Design the hatch that carries a drone's battery and shuts its bay from below. Anglers change the pack on the beach, by hand.

Datum: the middle of the belly's flat underside; y to the tail, z up, mm. The mouth is 54 x 192 with 5 mm corners. M3 nuts for two thumb screws are at (0, ±104). A sponge seal, 6 thick and 4 wide, lies round the mouth, 0.5 outside it. It needs 25 to 40 % of squeeze everywhere and pushes back with at least 50 N in all.

The pack, 162 x 45 x 42 and 650 g, is centred at y = -10. Its leads loop behind it, up to a plug whose lower end is at (-13, 84.5, 29). It is plugged in before the hatch goes up. Foam walls begin 4 above the belly's face, 27.8 either side of the middle. The roof is at z = 44.8.

It must not close the wrong way round. Salt water; 300 a year.

Two screws 208 mm apart must keep a long seal squeezed, so stiffness decides the shape. The plate, 66 x 222 x 1.6 mm, would bow alone. A fence 38 mm high stands on it, just inside the mouth, and its long sides are trusses with 2.5 mm bars: deep beams at little weight. Two cross ribs below hold the plate's edges up.

This much detail in one piece, 300 times a year, suits printed PA12, painted to close its pores.

Bosses round the screws stop the hatch 3.6 mm from the belly, which squeezes the seal by 40 % there. Eight ramps centre the fence with 0.5 mm of play, so the hatch goes straight up and nothing rubs the seal.

The pack lies between the sides with 0.8 mm each way and is strapped through slots at its middle. A low wall behind it keeps a pocket for the leads. Because the pack sits off centre, a reversed hatch brings it against the socket and stands proud. The fence's ends are lower, to pass under the plug. Ribs below the plate's ends give a finger grip.

The model, in CadQuery:

```python
"""Battery hatch. A tray, on which the pack is strapped outside the craft. It goes straight in, centred by eight ramps, and two thumb screws draw it up to the stops round them.
The sides of its fence are the trusses that keep the seal squeezed between the screws. Turned end for end it stands proud, as the pack meets the socket.
Origin in the middle of the plate's underside, which lies 5.2 below the belly's face when the hatch is shut; y to the tail, z up."""

import math
import cadquery as cq

MOUTH_W, MOUTH_L, MOUTH_R = 54, 192, 5
PACK_L = 162
PACK_Y = -10
PACK_SLACK = 1.8
STRAP_W = 20
HATCH_W, HATCH_L, HATCH_T, HATCH_R = 66, 222, 1.6, 12
FENCE_INSET, FENCE_T, FENCE_H, STOP_H = 2.2, 1.5, 38, 8
END_H, END_L, END_WINDOW = 30, 10, (32, 17)  # the fence's low ends, which pass under the battery's plug
TRUSS_L, TRUSS_Z, TRUSS_BAYS, TRUSS_BAR = 160, (5.5, 32), 6, 2.5  # the opening in each of its sides, and the bars across that
CROSS_RIB, CROSS_RIB_PITCH = (62, 1.6, 4), 30
GUIDE_PLAY, GUIDE_H, GUIDE_Y, GUIDE_X = 0.5, (6, 16), 84, 20
THUMB_Y, THUMB_HOLE, GRIP_X, GRIP_L, GRIP_H = 104, 4.2, 9, 40, 5
SEAL_GAP = 3.6
ROTORS = {"front right": (-1, -1, 1, -36), "rear right": (-1, 1, -1, -37), "rear left": (1, 1, 1, -70), "front left": (1, -1, -1, 49)}  # only the first two figures of each count here: the signs of x and y at the hatch's four corners
PAINT = 0.02
CORNERS = [rotor[:2] for rotor in ROTORS.values()]


def oblong(width, length, height, radius):
    return cq.Workplane().rect(width, length).extrude(height).edges("|Z").fillet(radius)


side, end = MOUTH_W / 2 - FENCE_INSET, MOUTH_L / 2 - FENCE_INSET
bay, depth = TRUSS_L / TRUSS_BAYS, TRUSS_Z[1] - TRUSS_Z[0]
ramp = (
    cq.Workplane("XZ")
    .polyline([(-0.5, 0), (FENCE_INSET - GUIDE_PLAY, 0), (FENCE_INSET - GUIDE_PLAY, GUIDE_H[0]), (0, GUIDE_H[1]), (-0.5, GUIDE_H[1])])
    .close()
    .extrude(1.5, both=True)
)

fence = (
    oblong(2 * side, 2 * end, FENCE_H, MOUTH_R - FENCE_INSET)
    .cut(oblong(2 * (side - FENCE_T), 2 * (end - FENCE_T), FENCE_H, MOUTH_R - FENCE_INSET - FENCE_T))
    .translate((0, 0, HATCH_T))
)
low_ends = (
    cq.Workplane("YZ")
    .polyline([(end - END_L, HATCH_T + FENCE_H), (end - MOUTH_R, HATCH_T + END_H), (end, HATCH_T + END_H), (end, HATCH_T + FENCE_H)])
    .close()
    .extrude(HATCH_W, both=True)
    .mirror("XZ", union=True)
)
part = oblong(HATCH_W, HATCH_L, HATCH_T, HATCH_R).union(fence).cut(low_ends)
part = (
    part.faces("|Z")
    .filter(lambda f: f.Center().z > END_H)
    .edges()
    .filter(lambda e: e.Length() > FENCE_T + 0.1)
    .chamfer(0.4)
)

# the trusses' windows, and the slot for the strap
windows = cq.Sketch().rect(TRUSS_L, depth).vertices().fillet(3).reset()
for lean in (1, -1):
    angle = lean * math.degrees(math.atan2(depth + TRUSS_BAR / 2, bay))
    centres = [(-lean * bay / 2 + (2 * i - TRUSS_BAYS // 2 + 1) * bay, 0) for i in range(TRUSS_BAYS // 2)]
    windows = windows.push(centres).rect(2 * bay, TRUSS_BAR, angle=angle, mode="s").reset()
part = part.cut(
    cq.Workplane("YZ", origin=(0, 0, HATCH_T + sum(TRUSS_Z) / 2)).placeSketch(windows).extrude(HATCH_W, both=True)
)
part = part.cut(
    cq.Workplane("YZ", origin=(0, PACK_Y, HATCH_T))
    .rect(STRAP_W + 2, 2.5, centered=(True, False))
    .extrude(HATCH_W, both=True)
)
part = part.cut(
    cq.Workplane("XZ", origin=(0, 0, HATCH_T + END_H / 2 + 1))
    .rect(*END_WINDOW)
    .extrude(HATCH_L, both=True)
    .edges("|Y")
    .fillet(6)
)

part = part.union(
    cq.Workplane(origin=(0, PACK_Y + PACK_L / 2 + PACK_SLACK + FENCE_T / 2, HATCH_T))
    .box(2 * side - FENCE_T, FENCE_T, STOP_H, centered=(True, True, False))
)
for sx, sy in CORNERS:
    part = part.union(ramp.rotate((0, 0, 0), (0, 0, 1), 90 - 90 * sx).translate((sx * side, sy * GUIDE_Y, HATCH_T)))
    part = part.union(ramp.rotate((0, 0, 0), (0, 0, 1), 90 * sy).translate((sx * GUIDE_X, sy * end, HATCH_T)))

# ribs that stiffen the ends and give the fingers a grip
grips = (
    cq.Workplane("YZ", origin=(GRIP_X, 0, 0))
    .polyline([(HATCH_L / 2 - GRIP_L, 0), (HATCH_L / 2 - GRIP_L + 12, -GRIP_H), (HATCH_L / 2 - 4, -GRIP_H), (HATCH_L / 2, 0)])
    .close()
    .extrude(2)
    .mirror("XZ", union=True)
    .mirror("YZ", union=True)
)
# these hold the plate's edges up against the seal
cross_ribs = (
    cq.Workplane()
    .pushPoints([(0, -CROSS_RIB_PITCH / 2), (0, CROSS_RIB_PITCH / 2)])
    .rect(*CROSS_RIB[:2])
    .extrude(-CROSS_RIB[2])
)
thumbs = [(0, -THUMB_Y), (0, THUMB_Y)]
stops = (
    cq.Workplane(origin=(0, 0, HATCH_T))
    .pushPoints(thumbs)
    .slot2D(2 * GRIP_X + 4, 6.4)
    .extrude(SEAL_GAP - PAINT)
)
thumb_holes = cq.Workplane().pushPoints(thumbs).circle(THUMB_HOLE / 2).extrude(HATCH_T + SEAL_GAP)

result = part.union(grips).union(cross_ribs).union(stops).cut(thumb_holes)
```
